We need 40 a year of the housing round a microscope's 6 V, 15 W bulb, on a machine that handles light-sensitive wafers. It lies level and joins a lens tube to a bulb holder. Distances run from the lens tube's shoulder, which is 33 mm across; beyond it the tube has an M30 x 1 thread from 1.5 to 7 mm.

The bulb holder comes in from the far end. Its ribbed sleeve, 41 mm outside and 26 mm inside, begins at 14 mm; an M46 x 1 thread follows from 98 to 102.5 mm, and a 51 mm flange seats at 104 mm. The filament sits on the axis at 28 mm. Holder and bulb weigh under 0.2 kg. The room is at 22 °C, hands come near, and no direct light from the filament may escape sideways.

Heat settles the shape. A closed tube 51 mm across and 104 mm long has 0.0167 m² of skin; at 10 W/m²K, 15 W would warm it by 90 K. So I open it with 40 holes of 11 mm, in five rings of eight, about 3,800 mm² in all. The temperature it then reaches is to be tested.

The holes show no filament: a ray that just passes the sleeve's front rim lands on the barrel's end wall.

It is turned from aluminium 6061-T6, drilled in a jig and anodised black. The 45 mm bore leaves 2 mm of air round the ribs. The wall is 3 mm, which brings the outside flush with the 51 mm flange, and 2.5 mm at the M46 x 1 thread. That thread is 10 mm deep, and the last ring of holes stops 0.5 mm short of it.

The front wall is 8 mm thick, so the lens tube's whole thread engages, and a short cone leads from 38 mm up to the full diameter.

The part in build123d (millimetres):

```python
"""Illuminator barrel, about z. The lens tube's shoulder lies at z = 96, and the bulb holder's flange seats at z = 200."""

from build123d import *

RIGHT = (1, 0, 0)
BACK = (0, 1, 0)
UP = (0, 0, 1)
DOWN = (0, 0, -1)
ORIGIN = (0, 0, 0)
ADD = Mode.ADD
CUT = Mode.SUBTRACT


def each(at):
    return at if isinstance(at, list) else [at]


def grid(xs, ys, zs):
    return [(x, y, z) for x in each(xs) for y in each(ys) for z in each(zs)]


def aim(at, way, across=None):
    """The place whose z points along way, and whose x along across."""
    return Location(Plane(at, x_dir=across or (RIGHT if way[0] == 0 else BACK if way[1] == 0 else UP), z_dir=way))


def boss(at, way, d, length, mode=ADD):
    with Locations(*[aim(place, way) for place in each(at)]):
        Cylinder(d / 2, length, align=(Align.CENTER, Align.CENTER, Align.MIN), mode=mode)


def bore(at, way, d, depth):
    boss(at, way, d, depth, CUT)


def turned(profile, at=ORIGIN, way=UP, mode=ADD):
    """Revolves a closed profile of (radius, height)."""
    solid = Solid.revolve(Face(Wire.make_polygon([(r, 0, z) for r, z in profile])), 360, Axis.Z)
    with Locations(*[aim(place, way) for place in each(at)]):
        add(solid, mode=mode)


ILLUMINATOR_END = 203

with BuildPart() as barrel:
    turned([(15, 96), (19, 96), (25.5, 102), (25.5, ILLUMINATOR_END - 3), (22.5, ILLUMINATOR_END - 3), (22.5, 104), (15, 104)])
    bore((0, 0, ILLUMINATOR_END - 3), DOWN, 46, 10)  # M46 x 1
    with Locations(*[Rot(0, 0, 45 * k) for k in range(8)]):
        bore(grid(18, 0, [112 + 18 * k for k in range(5)]), RIGHT, 11, 10)

result = barrel.part
```
